- Needed: 200 a year, for the front castors of an indoor robot.
- The pad joins a bought swivel castor to the end of a steel suspension arm.
- Datum: the castor's swivel axis.
- Castor: top plate 100 mm across the robot and 80 mm along it, with four holes for M8 at 80 × 60 mm. It is bolted on from below; no spanner reaches above.
- Arm: an upright plate 8 mm thick that runs along the robot, its middle 18 mm inboard of the axis. A tab on its lower edge, 24 mm long and 7 mm deep, is centred on the axis lengthwise.
- Load: 400 N upward at the castor's wheel, which can stand 28 mm from the axis in any direction. A door sill also pushes it backward with 340 N, 90 mm below the top plate.

With no access from above, the pad itself must hold the threads. It is 8 mm thick, which gives an M8 screw 6.4 turns, and no loose nuts are needed.

It is a flat piece of S235, laser cut and tapped, because it is welded to a steel arm. At 104 × 84 mm with 10 mm corners it backs the whole castor plate and stands 2 mm past it all round. 

The arm's tab drops into a slot of 8.4 × 24.4 mm, 18 mm off centre, so the pad finds its own place for welding. The tab ends 1 mm short of the far face, clear of the castor's plate.

The slot is also the weakest section. With the wheel swung outward, the moment is 400 × (18 + 28) = 18,400 N mm. On the 59.6 mm of width left, that gives 18,400 / 636 mm³ = 29 MPa. The sill's push twists it with 340 × 90 = 30,600 N mm, half on each of the two strips beside the slot, 29.8 × 8 mm: 15,300 / (0.278 × 29.8 × 8²) = 29 MPa of shear. The steel yields at 235 MPa.

The part in build123d (millimetres):

```python
"""Castor pad."""

from build123d import *

SIDES = (1, -1)
PLAY = 0.2
CASTOR_X = 180
CASTOR_HOLES = (80, 60)
TAB_L = 24
ARM_X = 162
ARM_T = 8
CASTOR_PAD = (104, 84, 8)


def both(x, y):
    """A place and its three mirror images."""
    return [(i * x, j * y) for j in SIDES for i in SIDES]


def pattern(size, x=0, y=0):
    """The corners of a rectangle about (x, y)."""
    return [(x + u, y + v) for u, v in both(size[0] / 2, size[1] / 2)]


with BuildPart() as pad:
    with BuildSketch():
        RectangleRounded(*CASTOR_PAD[:2], 10)
        with Locations((ARM_X - CASTOR_X, 0)):
            Rectangle(ARM_T + 2 * PLAY, TAB_L + 2 * PLAY, mode=Mode.SUBTRACT)
    extrude(amount=CASTOR_PAD[2])
    with Locations(*pattern(CASTOR_HOLES)):
        Hole(4)  # M8

result = pad.part
```
